Two drone batteries slide in side by side and must not slide out again. One removable stop holds both.

Datum: top of the floor, on the centre line; y is negative toward the hatch. All sizes in mm.

- Packs: front faces at y = −127.5, undersides at z = 12, inner edges at x = ±4.5; all edges are rounded 3. Each weighs 3.5 kg.
- Worst case: both press forward at 3 g, 206 N together.
- Floor: 6 thick, with two 6.8 holes at (±27, −142) and an M5 thread at (0, −158).
- Tray ramps begin at x = ±45.5; the hatch frame's back is at y = −190.
- Crews remove it by hand, with cold fingers and no tools, at every battery change.
- Needed: 5 a year.

The packs stand 12 mm above the floor, so a stop of 20 mm overlaps them by 8 mm. At 64 mm wide it covers 27.5 mm of each pack and stays clear of the ramps.

The screw has 0.25 mm of play a side in the gate and the pegs have 0.4 mm in the floor, so friction and the screw meet the thrust first. The two 6 mm pegs back them up, at 206 / (2 × 28.3) = 3.6 MPa in shear. The packs push about 17.5 mm above the floor's top, and the pegs hold about 2.5 mm below it. Tipping over the front edge, 14 mm from the screw, asks it for about 206 × 20 / 14 = 294 N.

A 5 mm wall faces the packs, with 0.5 mm of play. Cheeks 8 mm thick brace it to a 4.5 mm foot. Between them 48 mm is open, which leaves fingers 14 mm on each side of a 20 mm thumb screw.

Printed PA12 gives wall, cheeks and pegs in one piece, with no mould for five parts.

CAD program (build123d, mm):

```python
"""Battery gate. Stands before both packs, just inside the hatch."""

from build123d import *

SKIM = 0.5  # play between the packs and the wall
PLY = 6
BATTERY = (92, 255, 70)
FOOT_T = 4.5  # thickness of the foot
GATE, GATE_Y, GATE_WALL, GATE_CHEEK = (64, 44, 20), -BATTERY[1] / 2 - SKIM, 5, 8
GATE_SCREW, GATE_PEGS, FLOOR_PEG_D = (0, -158), [(27, -142), (-27, -142)], 6
CLEAR = {3: 3.4, 4: 4.5, 5: 5.5, 6: 6.6, 8: 9}  # clearance holes
UP = (Align.CENTER, Align.CENTER, Align.MIN)
DOWN = (Align.CENTER, Align.CENTER, Align.MAX)

width, depth, height = GATE
with BuildPart() as gate:
    with BuildSketch(Plane.YZ):
        Polygon((GATE_Y, 0), (GATE_Y, height), (GATE_Y - GATE_WALL, height), (GATE_Y - depth, 2 * FOOT_T), (GATE_Y - depth, 0), align=None)
    extrude(amount=width / 2, both=True)
    with Locations((0, GATE_Y - GATE_WALL - depth / 2, FOOT_T)):  # room for the fingers
        Box(width - 2 * GATE_CHEEK, depth, height, align=UP, mode=Mode.SUBTRACT)
    with Locations(*GATE_PEGS):
        Cylinder(FLOOR_PEG_D / 2, PLY - 1, align=DOWN)
    chamfer(gate.edges().group_by(Axis.Z)[0], 0.8)
    with Locations(GATE_SCREW):
        Hole(CLEAR[5] / 2)

result = gate.part
```
